Closes a servo motor's rear, carries its bearing and holds its brake; IP67, 4,000 a year. Datum: the frame's rear face, distances rearward, seen from the front.

- Frame: bore 114 H7; M6 threads on radius 66.5 at 60, 150, 240, 330°; 3 mm dowel 20 left, 60.5 down. Winding leads rise at the top, 8 to 10 mm ahead of the datum; their splices lie inside radius 52, 6 to 11 mm ahead.
- Steel bearing liner: 58.09 outside, from 1 to 19 mm; 1,250 N radial. A wave spring inside it, 51 across, pushes rearward with 150 N on the bracket's floor at 19 mm.
- Brake: 92 across, seated at 22 mm, pilot 40, three M4 on radius 41 at 45, 165, 285°; 23 N m. Its plug points up at 30 mm; its leads run forward through the frame's 4.5 mm duct, 61.5 up, 4.5 left. The duct crosses the joint outside the spigot's O-ring, so a silicone sleeve, 4.9 outside and 11 long, is pressed into frame and bracket to seal it.
- Lid over the plug: 65 up, centred at 21.5 mm, M3 on 32 × 31.
- Brake housing: joint at 42 mm, spigot 100 × 5, M4 at ±49.8, ±20.8.

One piece has to centre bearing, brake and housing on the frame, and shed heat. At 4,000 a year I die-cast it in A380 and machine only seats, joints and holes.

The front spigot is 10 mm long, with a groove that squeezes a 2 mm O-ring by a quarter. It is cut back to 6 mm over a 60 mm width at the top, where the winding leads rise. The liner's seat is 58 mm, so the liner is 0.09 mm tight, in a hub with 4 mm of wall. Behind it a thin web takes the brake's pilot, and three bosses give its screws 10 mm of thread.

A pocket under the lid opens into a 14 mm well over the brake's plug, so the plug is reached from above. Radial fins, 7.5 mm high and 6° apart, cool the outside. They thin from 3 to 2 mm rearward, so that the casting leaves its die. The gaps over the housing's screws are filled, to give the threads metal.

CAD program (CadQuery, mm):

```python
"""Rear bracket.

The origin is on the motor's axis, in the frame's rear face; z points forward, so distances rearward are negative, and y points up.
Stations named X_ count from the face of the motor's front flange, 136 mm ahead of the origin.
"""

import math
import cadquery as cq

SQUARE = 130
HALF = SQUARE / 2
FLANGE_L = 13.5
FRAME_L = 122.5
BRACKET_L = 42
X_FRAME = -FLANGE_L
X_BRACKET = X_FRAME - FRAME_L
STOCK = 0.6
DRAFT, FIN_DRAFT, CORE_DRAFT = 1.5, 0.8, 3
PITCH = {3: 0.5, 4: 0.7, 5: 0.8, 6: 1, 12: 1, 20: 1.5}
CLEAR = {3: 3.4, 4: 4.5, 6: 6.6}
SLIP = 0.04
LEAD = 0.5  # lead-in chamfer
ARM_SIDE, ARM_TOP, ARM_FOOT = 38.5, 40.5, 36.1  # half widths of sides, top and underside
BOLT_R = 66.5
BOLT_ANGLE = 60
BOLT_BOSS_D = 14
LINER_WALL = 3
HUB_WALL = 4
SPIGOT_L, SPIGOT_WALL, CORD, GROOVE_AT = 10, 3.8, 2, 3.4  # the pilot is 4 deep in its bore before the O-ring meets the mouth
DOWEL_AT, DOWEL_D, DOWEL_L, DOWEL_IN = (-20, -60.5), 3, 10, 6.5
TUBE_R = 63.5
REAR_BORE_D = 114
BOLT_FLOOR = 62.5
FLUTE_D = 1.2
PLATE_T, ROOT_R, TIP_R, BOSS_L = 4.5, 55.8, 63.3, 28
RADIAL_FINS, RADIAL_STEP, RADIAL_FIRST, RADIAL_T = 11, 6, 9, 3  # a quadrant; degrees from its boss
DUCT_W = 43
REAR_BEARING = (25, 52, 15)
REAR_SEAT_D = REAR_BEARING[1] + 2 * LINER_WALL
HUB_FACE, HUB_FLOOR, WEB_FRONT, WEB_BACK = -1, -19, -18, -22
YOKE_PILOT_D, YOKE_SEAT_D, HOUSING_PILOT_D = 40, 95, 100
HOUSING_SCREWS = [(sx * 49.8, sy * 20.8) for sx in (1, -1) for sy in (1, -1)]
X_TOP_PLATE = -157.5
TOP_PLATE = (41, 42)
TOP_SCREWS = (32, 31)
WIRE_FLOOR, X_BRAKE_PLUG, PLUG_WELL_D = 54.5, -166, 14  # the brake is plugged in from the pocket under the top plate
DUCT_AT = (-4.5, 61.5)
DUCT_D = 4.5
RELIEF_W, RELIEF_FLOOR, RELIEF_WALL = 60, 6, 2.5  # the spigot is thinned round the splices, and cut back where the phase leads rise
HOUSING_SPIGOT_L = 5
BRAKE_D = 92
BRAKE_R = 41
MOUNTING_ANGLE = 45
QUADRANTS = (0, 90, 180, 270)


def tan(degrees):
    return math.tan(math.radians(degrees))


def polar(r, angle):
    return r * math.cos(math.radians(angle)), r * math.sin(math.radians(angle))


def circle_of(r, count, first=0):
    return [polar(r, first + k * 360 / count) for k in range(count)]


def corners(length, width):
    return [(sx * length / 2, sy * width / 2) for sx, sy in ((1, 1), (-1, 1), (-1, -1), (1, -1))]


def level(z, x=0, y=0):
    return cq.Workplane("XY", origin=(x, y, z))


def on_roof(x, rise=0):
    """A workplane on the motor's top at station x, that looks down into the bracket; its x runs forward."""
    return cq.Workplane(cq.Plane(origin=(0, HALF + rise, x - X_BRACKET), xDir=(0, 0, 1), normal=(0, -1, 0)))


def turned(profile):
    return cq.Workplane("XZ").polyline(profile).close().revolve(360, (0, 0, 0), (0, 1, 0))


def bored(profile):
    """All between the profile and the axis."""
    return turned([(0, profile[0][1]), *profile, (0, profile[-1][1])])


def skimmed(profile, reach=100):
    """All outside the profile."""
    return turned([*profile, (reach, profile[-1][1]), (reach, profile[0][1])])


def holes(start, points, d, depth):
    return start.pushPoints(points).circle(d / 2).extrude(depth)


def drill_depth(size, thread, spare=3):
    return thread + spare * PITCH[size]


def tapped(body, start, points, size, thread, spare=3):
    """Blind threads, with the rest of their core holes."""
    body = body.cut(holes(start, points, size, thread))
    return body.cut(holes(start, points, size - PITCH[size], drill_depth(size, thread, spare)))


def post(place, d, length, draft=DRAFT):
    """A drafted boss or core pin that rises, or hangs, from its place."""
    height = abs(length)
    return cq.Solid.makeCone(d / 2, d / 2 - height * tan(draft), height,
                             cq.Vector(*place), cq.Vector(0, 0, math.copysign(1, length)))


def core_draft(depth):
    return min(CORE_DRAFT, round(9.8 / math.sqrt(abs(depth)), 1))


def rectangle(length, width):
    return cq.Sketch().rect(length, width)


def rounded(length, width, r):
    return rectangle(length, width).vertices().fillet(r)


def drafted(start, sketch, length, angle=DRAFT):
    """Extrudes a sketch, with walls that lean in by the angle."""
    return start.placeSketch(sketch).extrude(length, taper=angle)


def round_axis(tool, angles):
    """Copies of a tool, turned about the motor's axis."""
    return cq.Workplane("XY").newObject([tool.val().rotate(cq.Vector(0, 0, 0), cq.Vector(0, 0, 1), a) for a in angles])


def spigot(d, root, way, length=SPIGOT_L):
    """From the tip of a spigot to its root, with a lead-in."""
    r, tip = (d - SLIP) / 2, root + way * length
    return [(r - LEAD, tip), (r, tip - way * LEAD), (r, root)]


def ring_groove(d, root, way, cord, from_root=GROOVE_AT):
    """Floor radius and both walls of a groove that squeezes its O-ring by a sixth to a quarter."""
    middle = root + way * from_root
    return d / 2 - cord / 2 - 0.5, middle - 0.65 * cord, middle + 0.65 * cord


def grooved(r, z0, z1):
    return skimmed([(r, z0), (r, z1)], r + 3)


def envelope(z, length):
    """The cross that the motor's front flange, its frame and this bracket share; its open corners let a key reach the screws that hold the front flange to the robot."""
    return (
        drafted(level(z), rounded(SQUARE, 2 * ARM_SIDE, 1.5), length)
        .union(drafted(level(z, y=HALF / 2), rounded(2 * ARM_TOP, HALF, 1.5), length))
        .union(drafted(level(z, y=-HALF / 2), rounded(2 * ARM_FOOT, HALF, 1.5), length))
        .union(drafted(level(z), rounded(2 * ARM_SIDE, 2 * BOLT_FLOOR, 1.5), length))
        .union(post((0, 0, z), 2 * TUBE_R + FLUTE_D, length))
    )


BOLTS = circle_of(BOLT_R, 4, BOLT_ANGLE)
YOKE_SCREWS = circle_of(BRAKE_R, 3, MOUNTING_ANGLE)

BRACKET_SPIGOT = spigot(REAR_BORE_D, 0, 1)
BRACKET_GROOVE = ring_groove(REAR_BORE_D, 0, 1, CORD)
BRACKET_SEAT = [(REAR_SEAT_D / 2 + LEAD, HUB_FACE), (REAR_SEAT_D / 2, HUB_FACE - LEAD), (REAR_SEAT_D / 2, HUB_FLOOR), (YOKE_PILOT_D / 2, HUB_FLOOR), (YOKE_PILOT_D / 2, WEB_BACK)]
BRACKET_RECESS = [(HOUSING_PILOT_D / 2 + LEAD, -BRACKET_L), (HOUSING_PILOT_D / 2, 2 * LEAD - BRACKET_L), (HOUSING_PILOT_D / 2, HOUSING_SPIGOT_L + 1 - BRACKET_L),
                  (YOKE_SEAT_D / 2, HOUSING_SPIGOT_L + 1 - BRACKET_L), (YOKE_SEAT_D / 2, WEB_BACK), (YOKE_PILOT_D / 2 + LEAD, WEB_BACK), (YOKE_PILOT_D / 2, WEB_BACK + LEAD)]
TOP_THREAD, YOKE_THREAD, HOUSING_THREAD = 6, 10, 9


def wire_pocket():
    """The room under the top plate, which a slide forms"""
    depth = HALF + 1.5 - WIRE_FLOOR
    lean = depth * tan(CORE_DRAFT)
    top = on_roof(X_TOP_PLATE, 1.5)
    floor = cq.Workplane(cq.Plane(origin=(0, WIRE_FLOOR, X_TOP_PLATE - X_BRACKET), xDir=(0, 0, 1), normal=(0, 1, 0)))
    inner_l, inner_w = TOP_SCREWS[0] - 7.8, TOP_SCREWS[1] - 7.8

    # the middle, with the round inner corners that pass the plate's screws
    pocket = floor.rect(TOP_SCREWS[0] - 0.4, TOP_SCREWS[0] - 0.4).extrude(depth)
    screw_boss = drafted(floor, rounded(10, 10, 3.5), depth, CORE_DRAFT)
    for x, z in corners(inner_w + 10, inner_l + 10):
        pocket = pocket.cut(screw_boss.translate((x, 0, z)))

    # both arms of the cross, from their wide mouths down
    for length, width in ((TOP_PLATE[0] - 7, inner_w), (inner_l, TOP_PLATE[1] - 7)):
        mouth = rounded(length + 2 * lean, width + 2 * lean, 1 + lean)
        pocket = pocket.union(drafted(top, mouth, depth, CORE_DRAFT))
    return pocket


def bracket_casting():
    end, room, hub_r = -BRACKET_L - STOCK, REAR_BORE_D / 2 - SPIGOT_WALL, REAR_SEAT_D / 2 + HUB_WALL
    fins = [a for k in range(4) for n in range(RADIAL_FINS) if abs((a := BOLT_ANGLE + 90 * k + RADIAL_FIRST + n * RADIAL_STEP) % 360 - 90) > 24]
    bolt_x, bolt_y = BOLTS[0]

    body = envelope(STOCK, -PLATE_T - STOCK)
    body = body.union(post((0, 0, 0), 2 * ROOT_R, end, 1))

    radial = drafted(level(-PLATE_T, x=TIP_R - 6), rounded(12, RADIAL_T, 1.2), PLATE_T + 1 - BRACKET_L, FIN_DRAFT)
    body = body.union(round_axis(radial, fins))

    boss = drafted(level(STOCK, bolt_x, HALF - 0.1 - 31 / 2), rounded(BOLT_BOSS_D - 1, 31, 4), -BOSS_L - STOCK, 1)
    body = body.union(round_axis(boss, QUADRANTS))

    pad = drafted(level(STOCK, y=HALF + 1 - 24 / 2), rectangle(DUCT_W, 24), end - STOCK, FIN_DRAFT)
    body = body.union(pad)

    # two gaps between fins are filled over each screw of the housing
    land = drafted(level(-PLATE_T, x=ROOT_R - 1.5), rectangle(8, 16.4), end + PLATE_T, FIN_DRAFT)
    body = body.union(round_axis(land, [a for a in fins if min(a % 180, -a % 180) == RADIAL_FIRST + 2 * RADIAL_STEP]))

    body = body.union(turned([(0, SPIGOT_L + STOCK), (REAR_BORE_D / 2 + 0.45, SPIGOT_L + STOCK), (REAR_BORE_D / 2 + 0.7, STOCK), (0, STOCK)]))
    body = body.cut(bored([(REAR_BORE_D / 2 - RELIEF_WALL + 0.2, SPIGOT_L + STOCK), (REAR_BORE_D / 2 - RELIEF_WALL, RELIEF_FLOOR), (room, RELIEF_FLOOR), (room - 1, WEB_FRONT)]))

    relief_l = RELIEF_FLOOR - SPIGOT_L - STOCK
    body = body.cut(drafted(level(SPIGOT_L + STOCK, y=HALF / 2), rectangle(RELIEF_W, HALF), relief_l, core_draft(relief_l)))

    body = body.union(post((0, 0, WEB_FRONT), 2 * hub_r + 1, HUB_FACE + STOCK - WEB_FRONT))
    for x, y in YOKE_SCREWS:
        body = body.union(post((x, y, WEB_FRONT), 9, 11))
    body = body.cut(bored([(REAR_SEAT_D / 2 - 0.25, HUB_FACE + STOCK), (REAR_SEAT_D / 2 - 0.9, HUB_FLOOR + STOCK), (YOKE_PILOT_D / 2 - 0.4, HUB_FLOOR + STOCK), (YOKE_PILOT_D / 2 - 0.7, WEB_BACK - STOCK),
                           (HOUSING_PILOT_D / 2 - 1.1, WEB_BACK - STOCK), (HOUSING_PILOT_D / 2 - 0.3, end)]))
    body = body.cut(wire_pocket())

    # cast leads of the bolt holes, and pockets that keep the casting's walls even
    depth = BOSS_L - 3
    lean = core_draft(depth)
    for x, y in BOLTS:
        body = body.cut(post((x, y, -BOSS_L), CLEAR[6] - 0.3, depth, lean))
    web = drafted(level(-BOSS_L, bolt_x, bolt_y - 5.4 - 8.5 / 2), rounded(7.4, 8.5, 1.5), depth, lean)
    web = web.cut(post((0, 0, -BOSS_L), 2 * (ROOT_R - 0.2), depth, -lean))
    return body.cut(round_axis(web, QUADRANTS))


p = bracket_casting()
p = p.cut(skimmed([(0, SPIGOT_L + 1), (0, SPIGOT_L), *BRACKET_SPIGOT]))
p = p.cut(grooved(*BRACKET_GROOVE))
p = p.cut(bored([(REAR_SEAT_D / 2 + HUB_WALL + 2, HUB_FACE + 1), (REAR_SEAT_D / 2 + HUB_WALL + 2, HUB_FACE)]))
p = p.cut(bored(BRACKET_SEAT))
p = p.cut(skimmed([(0, -BRACKET_L), (0, -BRACKET_L - 1)]))
p = p.cut(bored(BRACKET_RECESS))
p = p.cut(on_roof(X_TOP_PLATE).rect(2 * BRACKET_L, 2 * DUCT_W).extrude(-2))
p = p.cut(holes(level(-BOSS_L), BOLTS, CLEAR[6], BOSS_L))
p = p.cut(holes(level(0), [DOWEL_AT], DOWEL_D + 0.1, -(DOWEL_L - DOWEL_IN + 0.3)))
p = tapped(p, level(WEB_BACK), YOKE_SCREWS, 4, YOKE_THREAD)
p = tapped(p, level(-BRACKET_L), HOUSING_SCREWS, 4, HOUSING_THREAD)
p = tapped(p, on_roof(X_TOP_PLATE), corners(*TOP_SCREWS), 3, TOP_THREAD)
p = p.cut(holes(on_roof(X_BRAKE_PLUG), [(0, 0)], PLUG_WELL_D, HALF - BRAKE_D / 2))
p = p.cut(holes(level(0), [DUCT_AT], DUCT_D, -PLATE_T))

result = p
```
